Carries the roll motor of a camera gimbal under a sprung plate. Datum: the roll axis, at the point where the pitch axis crosses it; y forward, z up, x right.
- Plate: 1.5 mm thick, underside at z = 52.5. M3 screws from above at x = ±5.5, y = -45.5, with a slot of 2.9 x 6.3 mm between them for location.
- Motor: 27.8 mm across, 21 long, mounting face at y = -58, facing forward. Four M3 threads on two diagonals, 16 and 19 mm apart. Its rear 3.5 mm stands still and the rest turns. Leads leave upward at the base.
- The part it turns has a lug 16 degrees wide, at radius 15 to 17.5, from y = -37 to -39.4, pointing right when level. Stop it 62 degrees up and 48 down.
- Motor cables pass down to it and need tying.
- Load: under 0.2 kg ahead of the motor, at 4 g.
- Outdoors; 10,000 a year.

The loads are small; what counts is that the axis stays true and nothing rattles. One die casting in A380 does the work of bracket, motor guard and roll stop, and 10,000 a year pays for the die.

The motor stands in a drum of 35 mm, with a 2 mm floor and a wall that thins to 1.1 mm at the mouth. A 28.1 mm recess centres its base, and the bore widens toward the mouth for draft, leaving over 1 mm round the turning bell. A notch at the top lets the leads out.

The drum's front rim is cut away over 126 degrees. The lug takes 16 of those, which leaves the 110 degrees of travel asked for, with no separate stop.

The neck is a channel, 20 mm wide with walls just under 2 mm, open to the front so that the die can form it. A slot in its back takes the cable ties. It widens to a 27 mm head with two drilled and tapped M3 holes, and a key between them locates it on the plate, within 0.15 mm each way. The key has too much play to stop it turning; the two tightened screws do that. Paint protects it.

CAD program (build123d, mm):

```python
"""Gimbal hanger. The roll motor's drum, along z, and its neck, along y.

The origin is on the roll axis at the drum's rear face, y = -60 in the brief. Here z points forward, y up and x left.
"""

import math
from build123d import *

DRAFT = 1  # degrees, on the drum's outside
M3_CLEAR = 3.4
MOTOR_CROSS = [(8, 45), (9.5, 135), (8, 225), (9.5, 315)]  # standard 16 x 19 mm cross of M3 holes
PLATE_SHEET = 1.5
RAIL_Z = 181
HANGER_DROP = 10
CARRIER_Z = RAIL_Z - HANGER_DROP - PLATE_SHEET
DAMPER_GAP = 13
UPPER_DAMPER_Z = CARRIER_Z - PLATE_SHEET
LOWER_DAMPER_Z = UPPER_DAMPER_Z - DAMPER_GAP - PLATE_SHEET
GIMBAL_Z = 101
ROLL_LEFT = -62
ROLL_RIGHT = 48
CAST_DRAFT = 1.5
CORE_DRAFT = 3
DRUM_D, DRUM_L, DRUM_WALL, DRUM_FLOOR, DRUM_EDGE_R = 35, 22.5, 1.2, 2, 2  # the motor stands in a drum
DRUM_PILOT_D, DRUM_PILOT_H, DRUM_HOLE_D = 28.1, 0.8, 6
DRUM_NOTCH_R = 13
DRUM_NOTCH_W = 7.5
DRUM_NOTCH_H = 8
NECK_W, NECK_HEAD_W, NECK_HEAD_H, NECK_FROM, NECK_TO, NECK_WALL = 20, 27, 5, 9, 20, 2  # from the roll drum up to the damper plate
NECK_SLOT_Z, NECK_SLOT_W, NECK_SLOT_L = 31, 3, 10
GATE_LAND_W, GATE_LAND_H = 6, 1.5  # a flat under the roll drum, on which the gate is trimmed
NECK_SCREW_X = 5.5
NECK_KEY = (2.6, 6)
STOP_ANGLE = 16
DOWN = (Align.CENTER, Align.CENTER, Align.MAX)


def turned(x, y, degrees):
    c, s = math.cos(math.radians(degrees)), math.sin(math.radians(degrees))
    return (x * c - y * s, x * s + y * c)


def lean(depth, draft=DRAFT):
    return depth * math.tan(math.radians(draft))


def outline(corners):
    """A face from corners (x, y) or (x, y, radius)."""
    points, arcs = [Vector(c[0], c[1]) for c in corners], []
    for k, corner in enumerate(corners):
        here, radius = points[k], corner[2] if len(corner) > 2 else 0
        back, on = (points[k - 1] - here).normalized(), (points[(k + 1) % len(points)] - here).normalized()
        half = math.radians(back.get_angle(on)) / 2
        if radius:
            reach = radius / math.tan(half)
            arcs.append((here + back * reach, here + (back + on).normalized() * (radius / math.sin(half) - radius), here + on * reach))
        else:
            arcs.append((here, None, here))
    edges = []
    for (start, middle, end), following in zip(arcs, arcs[1:] + arcs[:1]):
        if middle is not None:
            edges.append(Edge.make_three_point_arc(start, middle, end))
        if (following[0] - end).length > 1e-6:
            edges.append(Edge.make_line(end, following[0]))
    face = Face(Wire(edges))
    return face if face.normal_at().Z > 0 else outline(corners[::-1])


def about_y(half):
    return [*half, *[(-c[0], *c[1:]) for c in half[::-1]]]


def oblong(x, y, length, width, radius):
    return [(x + a * length / 2, y + b * width / 2, radius) for a, b in ((-1, -1), (1, -1), (1, 1), (-1, 1))]


def lathe_section(corners):
    """Corners (radius, z), ready to revolve about Z."""
    return Plane.XZ * outline(corners)


MOTOR_HOLES = [turned(r, 0, a) for r, a in MOTOR_CROSS]
DRUM_R, DRUM_MOUTH_R = DRUM_D / 2, DRUM_D / 2 - DRUM_WALL
NECK_TOP = LOWER_DAMPER_Z - GIMBAL_Z
NECK_SEAT = Pos(0, NECK_TOP, (NECK_FROM + NECK_TO) / 2) * Rot(-90, 0, 0)
ROLL_DRUM = Rot(0, 0, -90)  # turns the drum's openings: their notch is drawn toward -x, and comes to the top


def drum_blank(draft):
    foot = DRUM_R - lean(NECK_TO, draft)
    with BuildPart() as blank:
        revolve(lathe_section([(0, 0), (foot, 0, DRUM_EDGE_R), (DRUM_R, NECK_TO), (DRUM_R - lean(DRUM_L - NECK_TO, 2 * draft), DRUM_L), (0, DRUM_L)]))
    return blank.part


def drum_room():
    """The motor's room, with a recess that centres its base."""
    ledge, pilot = DRUM_FLOOR + DRUM_PILOT_H, DRUM_PILOT_D / 2
    foot = DRUM_MOUTH_R - lean(DRUM_L - ledge, CORE_DRAFT)
    with BuildPart() as room:
        revolve(lathe_section([(0, DRUM_FLOOR), (pilot, DRUM_FLOOR), (pilot + 0.2, ledge), (foot, ledge, 0.8), (DRUM_MOUTH_R, DRUM_L), (0, DRUM_L)]))
    return room.part


def drum_openings():
    with BuildPart() as openings:
        with BuildSketch():
            Circle(DRUM_HOLE_D / 2)
            with Locations(*MOTOR_HOLES):
                Circle(M3_CLEAR / 2 + 0.1)
        extrude(amount=DRUM_FLOOR, taper=CORE_DRAFT)
        extrude(outline(oblong(-DRUM_R, 0, 2 * (DRUM_R - DRUM_NOTCH_R), DRUM_NOTCH_W, 1.5)), DRUM_NOTCH_H, taper=CORE_DRAFT)
    return openings.part


def rim_sector(inside, outside, z0, z1, start, end):
    with BuildPart() as sector:
        revolve(Rot(0, 0, start) * lathe_section([(inside, z0), (outside, z0), (outside, z1), (inside, z1)]), revolution_arc=end - start)
    return sector.part


def neck_hollow():
    """The neck is a channel, open to the front, with a slot in its web for two cable ties."""
    low, high, web = DRUM_R + 1, NECK_TOP - NECK_HEAD_H, NECK_FROM + NECK_WALL
    with BuildPart() as hollow:
        extrude(Plane.XY.offset(NECK_TO) * outline(oblong(0, (low + high) / 2, NECK_W - 2 * NECK_WALL + 0.6, high - low, 2)), web - NECK_TO, taper=CORE_DRAFT)
        fillet(hollow.edges().group_by(Axis.Z)[0], 0.8)
        extrude(Plane.XY.offset(web) * outline(oblong(0, NECK_SLOT_Z, NECK_SLOT_W, NECK_SLOT_L, 1.4)), -NECK_WALL, taper=CORE_DRAFT)
    return hollow.part


drilled = True

half, head = NECK_W / 2, NECK_HEAD_W / 2
neck = about_y([(half + 5, 7), (half, 16, 12), (half, NECK_TOP - 12, 14), (head, NECK_TOP - NECK_HEAD_H, 5), (head, NECK_TOP + 1)])
with BuildPart() as hanger:
    extrude(Plane.XY.offset(NECK_TO) * outline(neck), NECK_FROM - NECK_TO, taper=CAST_DRAFT)
    fillet(hanger.edges().group_by(Axis.Z)[0].filter_by(Axis.X, reverse=True), 1.5)
    split(bisect_by=Plane(NECK_SEAT), keep=Keep.BOTTOM)
    extrude(NECK_SEAT * outline(oblong(0, 0, *NECK_KEY, 1)), PLATE_SHEET - 0.1, taper=5)  # locates it in the damper plate
    add(drum_blank(DRAFT))
    with Locations((0, DRUM_WALL / 2 - DRUM_R - 0.1, NECK_TO)):
        Box(GATE_LAND_W, DRUM_WALL, GATE_LAND_H, align=DOWN)
    add([drum_room(), neck_hollow()], mode=Mode.SUBTRACT)
    add(ROLL_DRUM * drum_openings(), mode=Mode.SUBTRACT)
    add(rim_sector(DRUM_MOUTH_R - 1, DRUM_R + 1, NECK_TO, DRUM_L, 180 + ROLL_LEFT - STOP_ANGLE / 2, 180 + ROLL_RIGHT + STOP_ANGLE / 2), mode=Mode.SUBTRACT)
    if drilled:
        with Locations(NECK_SEAT), GridLocations(2 * NECK_SCREW_X, 0, 2, 1):
            Cylinder(3 / 2, NECK_HEAD_H + 2, align=DOWN, mode=Mode.SUBTRACT)

result = hanger.part
```
